- Needed: 200,000 a year, to close a pocket quadcopter's four arm hinges from above and carry its video board.
- Datum: floor at mid-body, z up, nose toward −y, mm.
- Hinge posts at x ±18, y ±20: 2.85 across at the top, z 22.6, drilled for 1.4 × 5 screws with 2.7 heads. Hollow shoulders round them, rims 0.9, end at z 17.6; from the post they span −12 to 3.7 along an open arm, −4.1 to about 4 across.
- Arms: 5 wide, top z 21.7, open 25° toward the nearer end, folding 90° toward mid-body. Stop them open against 5 N, 16 from the axis; hold both ends against about 1 N there. Folded, each arm meets a block on its shoulder, −5.46 to −2.5 from the post along the open arm, from 2.85 across on the folding side, up to z 19.7; back the block at −5.46.
- Cam on each arm's ring: radius 3.6, 4.35 wide, z 17.7 to 18.9, 110° from the arm on the folding side.
- Video board 16 × 25 × 0.8, underside z 22.9, on 1 mm tape.
- Canopy tabs: outer faces x ±6.5, y ±16, windows 1.8 wide from z 21.1.
- Lamps, 2 across: x ±8.2, y −26.3.

One ABS moulding caps all four hinges, so the mould sets their spacing. A 0.9 mm deck ties the caps together and carries board and lamps.

- **Bearing:** each cap's boss stops 0.2 mm above the arm, and its 2.96 mm socket fits the post. The screw clamps cap to post and never the arm.
- **Open stop:** 5 N at 16 mm becomes about 26 N where the arm meets the cap, 3 mm from the axis. The wall's end is therefore a solid pillar, tied to the boss and keyed inside the shoulder's rim.
- **Hold:** a leaf 0.9 to 1.0 mm thick hangs 6.2 mm down from the cap. It widens from 1.7 mm at the tip to 4.9 mm at the root, so that it bends evenly. The cam bends it about 0.45 mm in mid-travel and 0.17 mm at each stop.
- **Canopy:** four barbs reach 0.45 mm behind the tabs' faces. Their 45° ramps pull the tabs down and still let go.
- **Board:** ledges lie 0.25 mm below it, so it can be pressed down until the tape bonds.

CAD program (CadQuery, mm):

```python
"""Frame."""

import math
import cadquery as cq

WALL = 0.9
DRAFT = 1
RIB_DRAFT = 0.6
GAP = 0.1
HINGE_X, HINGE_Y = 18, 20
SWEEP = 25  # an open arm points this far toward its end of the body
ARM_LENGTH = 16
HEIGHT = 30.7
SHOULDER_ROOT, SHOULDER_TIP, SHOULDER_CORNER = -12, 3.7, 2.9
SHOULDER_SHUT, SHOULDER_OPEN = -4.1, (4.4, 3.7)
CAP_LINE = [(-13, 25.1), (-3, 25.2), (5, 24.4)]
CAP_EDGE = 2.2
CHEEK_Z, SPLIT_Z, FORK_Z = 16.1, 17.6, 21.9
TRAY_Z = CHEEK_Z + WALL
FORK_BACK = -5.5
POST_TOP = 22.6
HINGE_PLAY = 0.2  # of the arm's ring, across the post and along it
POST_SOCKET_D = 2.96  # in the cap, a slip fit on the post's drafted top
OPEN_STOP_U = (-0.9, 3.05)
KEY_PLAY = 0.02
CAP_BOSS_D, HEAD_RECESS_D, PIVOT_SEAT_Z = 4.9, 3.2, 23.5
FINGER_ANGLE, FINGER_TIP_Z, FINGER_ROOT_Z, FINGER_FLARE = 155, 17.8, 24, 0.3
FINGER_R, FINGER_THICK, FINGER_WIDTH = 3, 0.9, 4.8  # it widens to its root, so that it bends evenly
NOSE_WIDTH, NOSE_BEVEL, NOSE_R = 0.7, 0.5, 0.2  # flanks at 45 degrees
CAM_HEIGHT = 1.2
CLEAR_D = 1.6
ARM_WIDTH, ARM_Z, ARM_TOP, RIDGE_Z, ARM_BEVEL = 5, 17.7, 21.7, 19.7, 3
PAD_SQUEEZE = 0.25
BOARD_THICK = 0.8
DECK_Z, DECK_WIDTH, DECK_END = 21, 20.4, 23
DECK_TOP = DECK_Z + WALL
DECK_OPENING_X, DECK_OPENING_Y = 6.6, (3, 19.5)
CAP_ROOT_X = 9.7
TAB_Y = 16
TAB_WINDOW = (1.8, 1.5)
BARB = 0.45
BARB_TIP_Z, BARB_TOP = DECK_Z + GAP + BARB, 22.4  # under its tip a ramp at 45 degrees draws the tab down, wherever the window's edge falls
LED_D = 2
LED_EAR_D = 3.6
LED_X = 8.2
LED_Y = -26.3
VIDEO_WIDTH = 16
VIDEO_PAD = (14, 5, 1)
VIDEO_Z = DECK_TOP + VIDEO_PAD[2]
LEDGE_Z = VIDEO_Z - PAD_SQUEEZE  # the board is pressed down to its ledges, so that the tape bonds, and then stands on the tape
VIDEO_RIB_Y = 9


def tan(degrees):
    return math.tan(math.radians(degrees))


def at_hinge(shape):
    """Move a shape from the origin to the front left hinge."""
    return shape.rotate((0, 0, 0), (0, 0, 1), -SWEEP).translate((HINGE_X, -HINGE_Y, 0))


def four_corners(shape):
    return shape.mirror("YZ", union=True).mirror("XZ", union=True)


def shoulder_plan(inset=0.0):
    root, tip, shut = SHOULDER_ROOT - inset, SHOULDER_TIP - inset, SHOULDER_SHUT + inset
    outline = [(root, shut), (tip, shut), (tip, SHOULDER_OPEN[1] - inset), (root, SHOULDER_OPEN[0] - inset)]
    return cq.Sketch().polygon([*outline, outline[0]]).vertices(">X").fillet(SHOULDER_CORNER - inset)


def cap_body(inset=0.0, bottom=SPLIT_Z):
    """A shoulder above the cheek (the hollow lower part round the post, up to SPLIT_Z), about its hinge."""
    line = [(u, z - inset) for u, z in CAP_LINE]
    above = (
        cq.Workplane("XZ")
        .moveTo(*line[0])
        .threePointArc(line[1], line[2])
        .lineTo(line[-1][0], HEIGHT + 1)
        .lineTo(line[0][0], HEIGHT + 1)
        .close()
        .extrude(ARM_WIDTH + 1, both=True)
    )
    return (
        cq.Workplane("XY", origin=(0, 0, bottom))
        .placeSketch(shoulder_plan(inset))
        .extrude(HEIGHT - bottom, taper=DRAFT)
        .cut(above)
        .faces(">Z")
        .edges("not <X")  # all but the one at its root
        .fillet(CAP_EDGE - inset)
    )


def rib(x0, x1, y0, y1, z0, z1, draft=RIB_DRAFT):
    """A block that has these sizes at z0 and narrows toward z1."""
    return (
        cq.Workplane("XY", origin=((x0 + x1) / 2, (y0 + y1) / 2, z0))
        .rect(abs(x1 - x0), abs(y1 - y0))
        .extrude(z1 - z0, taper=draft)
    )


def turned(*outline):
    """A solid of revolution about z from (radius, z) points."""
    return cq.Workplane("XZ").polyline(outline).close().revolve(360, (0, 0, 0), (0, 1, 0))


def detent_finger():
    """A leaf that hangs from the cap; its nose presses a flank of the cam, and so the arm, toward its stop."""
    nose, blade = NOSE_WIDTH / 2, FINGER_WIDTH - 2 * NOSE_BEVEL - NOSE_WIDTH / 2
    rows = [(FINGER_TIP_Z, nose, 0), (ARM_Z + CAM_HEIGHT - GAP, nose, 0), (RIDGE_Z, blade / 3, 0), (FINGER_ROOT_Z, blade, 0),
            (FINGER_ROOT_Z + 0.7 * FINGER_FLARE, blade, 0.3 * FINGER_FLARE), (FINGER_ROOT_Z + FINGER_FLARE + GAP, blade, FINGER_FLARE)]
    sections = []
    for z, reach, flare in rows:
        grow = (z - FINGER_TIP_Z) * tan(RIB_DRAFT) + flare
        face, back, near, far = FINGER_R - grow, FINGER_R + FINGER_THICK + grow, -nose - grow, reach + grow
        outline = [(face, near), (face + NOSE_BEVEL, near - NOSE_BEVEL), (back, near - NOSE_BEVEL),
                   (back, far + NOSE_BEVEL), (face + NOSE_BEVEL, far + NOSE_BEVEL), (face, far)]
        section = cq.Sketch().polygon([*outline, outline[0]]).vertices("<X").fillet(NOSE_R)
        sections.append(section.moved(cq.Location(cq.Vector(0, 0, z))))
    finger = cq.Workplane("XY").placeSketch(*sections).loft(ruled=True)
    return finger.rotate((0, 0, 0), (0, 0, 1), FINGER_ANGLE)


def head_recess():
    r = HEAD_RECESS_D / 2
    return turned((0, PIVOT_SEAT_Z), (r - GAP, PIVOT_SEAT_Z), (r, PIVOT_SEAT_Z + 1.4), (r + 0.5, PIVOT_SEAT_Z + 2.4), (0, PIVOT_SEAT_Z + 2.4))


def cap_outside():
    """The front left shoulder above its cheek, in place, ending inside the canopy."""
    above = rib(CAP_ROOT_X, 2 * HINGE_X, -2 * HINGE_Y, 0, DECK_Z, HEIGHT, DRAFT)
    below = rib(DECK_WIDTH / 2, 2 * HINGE_X, -2 * HINGE_Y, 0, DECK_Z, SPLIT_Z - 1, DRAFT)
    return at_hinge(cap_body()).intersect(above.union(below))


def open_stop():
    """The closed wall's end is a solid pillar, tied to the screw's boss above and keyed into the cheek's rim below."""
    key = (
        cq.Workplane("XY", origin=(0, 0, SPLIT_Z))
        .placeSketch(shoulder_plan(WALL + KEY_PLAY))
        .extrude(TRAY_Z + GAP / 2 - SPLIT_Z, taper=8)
    )
    end = rib(OPEN_STOP_U[0], ARM_LENGTH, -ARM_LENGTH, -CLEAR_D / 2, HEIGHT, SPLIT_Z - 1, DRAFT)
    return cap_body(WALL / 2).union(key).intersect(end)


def fork():
    """The room in which the arm swings; its closed side follows the arm's, so that the arm bears close under the cap."""
    low, ring = SPLIT_Z - 1, ARM_WIDTH / 2 + GAP
    swing, bevel = [
        rib(back, ARM_LENGTH, -ARM_WIDTH / 2 - (RIDGE_Z - low) * tan(draft), ARM_LENGTH, low, FORK_Z, draft)
        for back, draft in ((FORK_BACK, DRAFT), (SHOULDER_ROOT, ARM_BEVEL))
    ]
    return (
        swing.intersect(bevel)
        .union(rib(OPEN_STOP_U[1], ARM_WIDTH, -ARM_WIDTH, 0, low, FORK_Z, DRAFT))
        .union(turned((0, low), (ring + GAP, low), (ring, FORK_Z), (0, FORK_Z)))
    )


def shoulder_cap():
    thrust = ARM_TOP + HINGE_PLAY
    root_wall = rib(0, CAP_ROOT_X + WALL + GAP, -2 * HINGE_Y, 0, HEIGHT, DECK_Z, DRAFT)
    inside = at_hinge(cap_body(WALL, SPLIT_Z - GAP)).cut(root_wall)
    cap = cap_outside().cut(inside).union(at_hinge(open_stop())).cut(at_hinge(fork()))
    boss = turned((0, thrust), (CAP_BOSS_D / 2 - 0.1, thrust), (CAP_BOSS_D / 2, HEIGHT), (0, HEIGHT))
    for shape in (boss, detent_finger()):
        cap = cap.union(at_hinge(shape.intersect(cap_body(WALL / 2, SPLIT_Z - GAP))))
    socket, clear = POST_SOCKET_D / 2, CLEAR_D / 2
    bore = turned((0, thrust), (socket + GAP, thrust), (socket, thrust + GAP), (socket, POST_TOP), (clear, POST_TOP), (clear, HEIGHT), (0, HEIGHT))
    return cap.cut(at_hinge(bore)).cut(at_hinge(head_recess()))


def deck_plate():
    """The plate that ties the four caps together."""
    openings = (
        cq.Workplane("XY", origin=(0, 0, DECK_Z))
        .rarray(1, sum(DECK_OPENING_Y), 1, 2)
        .rect(2 * DECK_OPENING_X, DECK_OPENING_Y[1] - DECK_OPENING_Y[0])
        .extrude(WALL)
        .edges("|Z")
        .fillet(1)
    )
    return (
        cq.Workplane("XY", origin=(0, 0, DECK_Z))
        .box(DECK_WIDTH, 2 * DECK_END, WALL, centered=(True, True, False))
        .edges("|Z")
        .fillet(2)
        .pushPoints([(side * LED_X, (LED_Y - DECK_END + 2) / 2) for side in (-1, 1)])
        .slot2D(-LED_Y - DECK_END + 2 + LED_EAR_D, LED_EAR_D, 90)
        .extrude(WALL)
        .pushPoints([(side * LED_X, LED_Y) for side in (-1, 1)])
        .circle(LED_D / 2 + 0.02)
        .cutThruAll()
        .cut(openings)
    )


def make_frame():
    tip, guide = DECK_OPENING_X - GAP - BARB, VIDEO_WIDTH / 2 + GAP
    barb = (  # catches a canopy tab
        cq.Workplane("XZ", origin=(0, -TAB_Y, 0))
        .polyline([(tip, BARB_TIP_Z), (DECK_OPENING_X, DECK_Z), (DECK_OPENING_X + WALL, DECK_TOP), (DECK_OPENING_X, BARB_TOP), (tip, BARB_TIP_Z + GAP)])
        .close()
        .extrude(TAB_WINDOW[0] / 2 - GAP, both=True)
    )
    frame = deck_plate().union(four_corners(shoulder_cap())).union(four_corners(barb))
    # Ledges and guides of the video board
    ledge = rib(guide - 1, guide + WALL, VIDEO_RIB_Y, VIDEO_RIB_Y + WALL, DECK_TOP, LEDGE_Z)
    post = rib(guide, guide + WALL - GAP, VIDEO_RIB_Y + 0.05, VIDEO_RIB_Y + WALL - 0.05, LEDGE_Z, VIDEO_Z + BOARD_THICK)
    return frame.union(four_corners(ledge)).union(four_corners(post))


result = make_frame()
```
